When a mopping robot runs without its cloth, or its tail comes down on a door sill, a small roller must carry the tail so that the water tank doesn't scrape. It turns on a fixed 2 mm steel pin, 5.2 mm above the floor, between cheeks 6.7 mm apart at the pin, with a roof 4.6 mm above the pin's centre, where the cheeks close in to 6.5 mm. With the cloth on it must stay at least 1 mm off the floor. The load is about 6 N while rolling at 0.3 m/s, and up to 30 N for a moment. Water and grit reach it. One a robot, 60,000 a year.

The bore is 0.2 mm wider than the pin, so the roller hangs 0.1 mm low when free and rides 0.1 mm high under load. Floor and roof then limit the radius to 4.1 and 4.5 mm. I take 4 mm, which leaves 1.1 mm to the floor and 0.5 mm to the roof. The width of 5.6 mm gives 1.1 mm of side play in all at the pin and 0.9 mm at the roller's top, so grit falls through instead of wedging. Acetal needs no grease on the steel pin and hardly swells in water; 30 N over 2 by 5 mm, the bore's length between its chamfers, is 3 MPa, which it bears easily. The bore is 2.2 mm, with chamfered mouths. That leaves a wall of 2.9 mm, thin enough to mould solid. The rim falls 0.06 mm from the middle to each side, so the mould can part there and both halves release, and 0.5 mm edge radii keep it from scoring the floor.

CAD program (FreeCAD, mm):

```python
"""Tail roller, with the origin at its middle. Its axis is z here; in the robot it lies level, along the pin."""

import math
import FreeCAD as App
import Part
from FreeCAD import Vector

LEAD_IN = 0.3  # chamfer at the mouth of a bore
PIN_D = 2
TAIL_D = 8
TAIL_W = 5.6


def poly(*corners):
    """A polygon in the XZ plane; a corner (x, z, r) is rounded."""
    points = [Vector(c[0], 0, c[1]) for c in corners]
    arcs, ends = [], []
    for i, c in enumerate(corners):
        p = points[i]
        if len(c) == 2:
            arcs.append(None)
            ends.append((p, p))
            continue
        r = c[2]
        u = (points[i - 1] - p).normalize()
        v = (points[(i + 1) % len(points)] - p).normalize()
        half = u.getAngle(v) / 2
        start = p + u * (r / math.tan(half))
        end = p + v * (r / math.tan(half))
        middle = p + (u + v).normalize() * (r / math.sin(half) - r)
        arcs.append(Part.Arc(start, middle, end).toShape())
        ends.append((start, end))

    edges = []
    for i, arc in enumerate(arcs):
        if arc:
            edges.append(arc)
        edges.append(Part.LineSegment(ends[i][1], ends[(i + 1) % len(ends)][0]).toShape())
    return Part.Face(Part.Wire(edges))


def turned(*corners):
    """The profile (r, z) revolved about the z axis."""
    return poly(*corners).revolve(Vector(0, 0, 0), Vector(0, 0, 1), 360)


def make_tail_roller():
    r, h, hole = TAIL_D / 2, TAIL_W / 2, PIN_D / 2 + 0.1
    return turned(
        (hole, LEAD_IN - h),
        (hole + LEAD_IN, -h),
        (r - 0.06, -h, 0.5),
        (r, 0),
        (r - 0.06, h, 0.5),
        (hole + LEAD_IN, h),
        (hole, h - LEAD_IN),
    )


result = make_tail_roller()
Part.show(result)
```
